This block closes one end of a belt slide's beam and carries its pulley. Datum: the beam's end face, underside and centreline.

- Beam: 45 wide, M4 threads at ±8, 7.5 up, and ±5.5, 29 up. Two slots in its underside at ±14.5, 5.2 wide at the mouth. Two 8 mm rods stand out 3 mm at ±15.5, 38 up.
- Pulley: 26 over flanges, 19 wide, cross axis 28.5 up and 26.5 out from the beam's end. The 15 mm belt runs 40 and 17 up.
- Each side: a 28 x 8 bearing, outer face 18 from centre; over it a 33.8 x 4.3 disc (the retainer), flush, with M4 countersunk screws on a 34 circle at 90, 202 and 338° and a notch in its lower rim, 3.3 in radius about a point 18.8 below the axis; a motor bracket on four M4, 30 square.
- Bumper stems, 4 mm, at ±18, 47.5 up.
- End cover: M4 at ±17.3, 5 and 48 up.
- M3 nuts enter the beam's side slots 26.3 up; a cable enters at the -y side, 13 up.

A jam pulls 524 N toward the beam. 600 a year.

Most faces carry bores or threads that must agree with the shaft axis, so the block is milled from 6061: 48 long, 45 wide and 52 high.

One 28 mm bore runs right through. Both bearings share it, and the 26 mm flanges pass, so the spindle goes in assembled. A 34 mm seat in each side, 4.3 deep, takes the disc flush and leaves the bearing 0.2 of float.

The pulley chamber is 20 x 30 mm and open at the outer end. An 8 mm wall remains against the beam, with two windows for the belt. Four M4 screws pass through this wall; the upper two are reached through the chamber, the lower two through a pocket in the underside. Belt pull presses the block onto the beam, so these screws don't carry it. The rod ends enter 8.2 mm holes and locate the block.

Side notches 4.1 deep let an M3 nut lie flat in line with the switch slot, and a larger notch on the -y side passes the cable.

CAD program (FreeCAD, mm):

```python
"""Right block."""

import math
import FreeCAD as App
import Part
from FreeCAD import Vector

SIDES = (-1, 1)
DOWN = Vector(0, 0, -1)
EDGE = 0.4  # broken edges
LEAD_IN = 0.5  # chamfers of the motor bracket's tapped holes
PLAY = 0.1  # a side, round the heads of the retainer's screws
THREAD_PITCH = {3: 0.5, 4: 0.7, 5: 0.8, 6: 1}
CLEARANCE = {3: 3.4, 4: 4.5, 5: 5.5, 6: 6.6}
SUNK_HEAD, SUNK_RIM = {3: (5.5, 2), 4: (8, 2.5)}, 0.3  # ISO 14581 M3 and DIN 7991 M4: diameter, key; the rim above the cone
DRILL_POINT = 140
WIDTH = 45
ROD_Y = 15.5
ROD_Z = 38
SWITCH_SLOT_Z = 26.3
SWITCH_W = 5.8
SLOT_Y = 14.5
LOW_PORT = (8, 7.5)
HIGH_PORT = (5.5, 29)
PORT_M = 4
PORTS = [(side * y, z) for y, z in (LOW_PORT, HIGH_PORT) for side in SIDES]
PULLEY_W = 16.6
FLANGE_T = 1.2
FLANGE_HUB_T = 0.5
SHAFT_X = 26.5
SHAFT_Z = 28.5
BEARING_D, BEARING_W = 28, 8  # 6001, sealed
BEARING_Y = PULLEY_W / 2 + FLANGE_T + FLANGE_HUB_T
SPINDLE_Y = BEARING_Y + BEARING_W
END_FLOAT = 0.2  # between outer ring and retainer
BLOCK_L, BLOCK_H = 48, 52
BLOCK_WALL = 8
CHAMBER_W, CHAMBER_Z0, CHAMBER_Z1, CHAMBER_R = 20, 13.5, 43.5, 5.5  # centred on the shaft: the belt meets a flange before a corner
UNDER_W, UNDER_H = 27, 12  # open pocket in the underside
WINDOW_W, WINDOW_H, WINDOW_R, WINDOW_DEPTH = 18, 7, 2.25, 9
WINDOW_Z = (CHAMBER_Z0 + WINDOW_H / 2, CHAMBER_Z1 - WINDOW_H / 2)
ROD_HOLE_D, ROD_HOLE_DEPTH = 8.2, 3.5
NOTCH_R = 1.75
FEED_L, FEED_DEPTH = 6.5, 4.1  # an ISO 4032 M3 nut lies flat in this notch, in line with the switch slot
FEED_R = 1.5  # its corners
CABLE_NOTCH, CABLE_NOTCH_Z = (7.3, 5, 8), 13  # along, across, high
NUT_NOTCH = (5, 6, 5)
MOTOR_SQUARE, MOTOR_M, MOTOR_THREAD = 30, 4, 7
SEAT_D, SEAT_DEPTH = 34, WIDTH / 2 - SPINDLE_Y - END_FLOAT
PIP_R, PIP_H, PIP_FILLET = 3, 1.2, 1.5  # clocks the retainer
RETAINER_ANGLES = (90, 202, 338)
RETAINER_M = 4
RETAINER_THREAD = 13.5
RETAINER_SINK_D = SUNK_HEAD[RETAINER_M][0] + 2 * SUNK_RIM
COVER_SCREW_Y, COVER_SCREW_Z = 17.3, (5, 48)
COVER_M = 4
COVER_THREAD = 9.5
COVER_SCREWS = [(side * COVER_SCREW_Y, z) for side in SIDES for z in COVER_SCREW_Z]
BUMPER_Y = 18
BUMPER_Z = 47.5
STEM_HOLE_D = 4
STEM_HOLE_DEPTH = 6


def tap_drill(m):
    return m - THREAD_PITCH[m]


def point_length(d):
    return d / 2 / math.tan(math.radians(DRILL_POINT / 2))


def drill_depth(m, thread):
    return thread + 3 * THREAD_PITCH[m]


def bored(d, depth):
    return Part.makeCylinder(d / 2, depth, Vector(0, 0, 0), DOWN)


def drilled(d, depth):
    return bored(d, depth).fuse(Part.makeCone(d / 2, 0, point_length(d), Vector(0, 0, -depth), DOWN))


def countersunk(d):
    return Part.makeCone(d / 2, 0, d / 2, Vector(0, 0, 0), DOWN)


def tapped(m, thread):
    return drilled(tap_drill(m), drill_depth(m, thread)).fuse(bored(m, thread))


def pocket(width, height, r, depth):
    """A block with rounded corners, centred, from z = 0 down."""
    box = Part.makeBox(width, height, depth, Vector(-width / 2, -height / 2, -depth))
    return box.makeFillet(r, [e for e in box.Edges if e.BoundBox.ZLength > depth / 2])


def placed(shape, frame, points):
    """Copies of the shape at these points of the frame."""
    return [shape.transformed((frame * App.Placement(Vector(*p), App.Rotation())).toMatrix()) for p in points]


def across(x, way=1):
    """The plane square to the slide at x, facing that way along it; its y is up."""
    return App.Placement(Vector(x, 0, 0), App.Rotation(Vector(0, way, 0), Vector(0, 0, 1), Vector(way, 0, 0)))


def block_side(side):
    """A side face of the pulley block, centred on the shaft; its y is up."""
    return App.Placement(Vector(SHAFT_X, side * WIDTH / 2, SHAFT_Z),
                         App.Rotation(Vector(-side, 0, 0), Vector(0, 0, 1), Vector(0, side, 0)))


def polar(r, angles):
    return [(r * math.cos(math.radians(a)), r * math.sin(math.radians(a))) for a in angles]


def flipped(v):
    return Vector(-v.x, v.y, v.z)


def seat_outline():
    pip = Vector(0, PIP_H - PIP_R - SEAT_D / 2, 0)
    # Centre of the fillet between the seat's rim and the pip
    r, reach = SEAT_D / 2 - PIP_FILLET, PIP_R + PIP_FILLET
    y = (r ** 2 + pip.y ** 2 - reach ** 2) / (2 * pip.y)
    centre = Vector(math.sqrt(r ** 2 - y ** 2), y, 0)
    rim = centre * (SEAT_D / 2 / r)
    root = pip + (centre - pip) * (PIP_R / reach)
    bulge = (rim - centre) + (root - centre)
    middle = centre + bulge * (PIP_FILLET / bulge.Length)
    arcs = [
        Part.Arc(rim, Vector(0, SEAT_D / 2, 0), flipped(rim)),
        Part.Arc(flipped(rim), flipped(middle), flipped(root)),
        Part.Arc(flipped(root), pip + Vector(0, PIP_R, 0), root),
        Part.Arc(root, middle, rim),
    ]
    return Part.Face(Part.Wire([arc.toShape() for arc in arcs]))


def block_notches(cable_side):
    """Notches in the inner face, open at its rim: middle of the mouth (y, z), then length, width and height."""
    return [*[((side * SLOT_Y, 0), NUT_NOTCH[0], NUT_NOTCH[1], 2 * NUT_NOTCH[2]) for side in SIDES],
            ((cable_side * WIDTH / 2, CABLE_NOTCH_Z), CABLE_NOTCH[0], 2 * CABLE_NOTCH[1], CABLE_NOTCH[2])]


cable_side = -1

seat = seat_outline().extrude(DOWN * SEAT_DEPTH)
inner, outer = across(0, -1), across(BLOCK_L)
part = Part.makeBox(BLOCK_L, WIDTH, BLOCK_H, Vector(0, -WIDTH / 2, 0))
part = part.makeChamfer(EDGE, [e for e in part.Edges if e.BoundBox.YLength < 1])

# Pulley chamber, and the pocket that reaches the lower screws
chamber = pocket(CHAMBER_W, CHAMBER_Z1 - CHAMBER_Z0, CHAMBER_R, BLOCK_L - BLOCK_WALL)
under = pocket(UNDER_W, 2 * UNDER_H, CHAMBER_R, BLOCK_L - BLOCK_WALL)
part = part.cut(placed(chamber, outer, [(0, (CHAMBER_Z0 + CHAMBER_Z1) / 2)]) + placed(under, outer, [(0, 0)]))
mouth = [e for e in part.Edges
         if e.CenterOfMass.x > BLOCK_L - 0.01
         and abs(e.CenterOfMass.y) < CHAMBER_W / 2 + 0.01
         and CHAMBER_Z0 - 0.01 < e.CenterOfMass.z < CHAMBER_Z1 + 0.01]
part = part.makeChamfer(EDGE, mouth)
cover_hole = tapped(COVER_M, COVER_THREAD).fuse(countersunk(COVER_M + 2 * EDGE))
part = part.cut(placed(cover_hole, outer, COVER_SCREWS))

# Inner face: belt windows, screw holes, seats of rods and bumpers, notches
window = pocket(WINDOW_W, WINDOW_H, WINDOW_R, WINDOW_DEPTH)
part = part.cut(placed(window, inner, [(0, z) for z in WINDOW_Z]))
part = part.cut(placed(bored(CLEARANCE[PORT_M], BLOCK_WALL), inner, PORTS))
rod_hole = drilled(ROD_HOLE_D, ROD_HOLE_DEPTH).fuse(countersunk(ROD_HOLE_D + 2 * EDGE))
part = part.cut(placed(rod_hole, inner, [(side * ROD_Y, ROD_Z) for side in SIDES]))
stem_hole = drilled(STEM_HOLE_D, STEM_HOLE_DEPTH).fuse(countersunk(STEM_HOLE_D + 2 * EDGE))
part = part.cut(placed(stem_hole, inner, [(side * BUMPER_Y, BUMPER_Z) for side in SIDES]))
for middle, length, width, height in block_notches(cable_side):
    part = part.cut(placed(pocket(width, height, NOTCH_R, length), across(0), [(*middle, length)]))

# Side faces: notches that feed the switch nuts, bearing bore, retainer seats, motor holes
feed = pocket(2 * FEED_L, SWITCH_W, FEED_R, FEED_DEPTH)
retainer_hole = tapped(RETAINER_M, RETAINER_THREAD)
retainer_hole = retainer_hole.fuse(bored(CLEARANCE[RETAINER_M], SEAT_DEPTH))
retainer_hole = retainer_hole.fuse(countersunk(RETAINER_SINK_D + 2 * PLAY))
motor_hole = tapped(MOTOR_M, MOTOR_THREAD).fuse(countersunk(MOTOR_M + 2 * LEAD_IN))
motor_screws = [(i * MOTOR_SQUARE / 2, j * MOTOR_SQUARE / 2) for i in SIDES for j in SIDES]
for side in SIDES:
    face = block_side(side)
    part = part.cut(placed(feed, face, [(side * SHAFT_X, SWITCH_SLOT_Z - SHAFT_Z)]))
    part = part.cut(placed(seat, face, [(0, 0)]))
    part = part.cut(placed(bored(BEARING_D, WIDTH / 2), face, [(0, 0)]))
    part = part.cut(placed(countersunk(BEARING_D + 2 * EDGE), face, [(0, 0, -SEAT_DEPTH)]))
    part = part.cut(placed(retainer_hole, face, polar(SEAT_D / 2, RETAINER_ANGLES)))
    part = part.cut(placed(motor_hole, face, motor_screws))

result = part.removeSplitter()
Part.show(result)
```
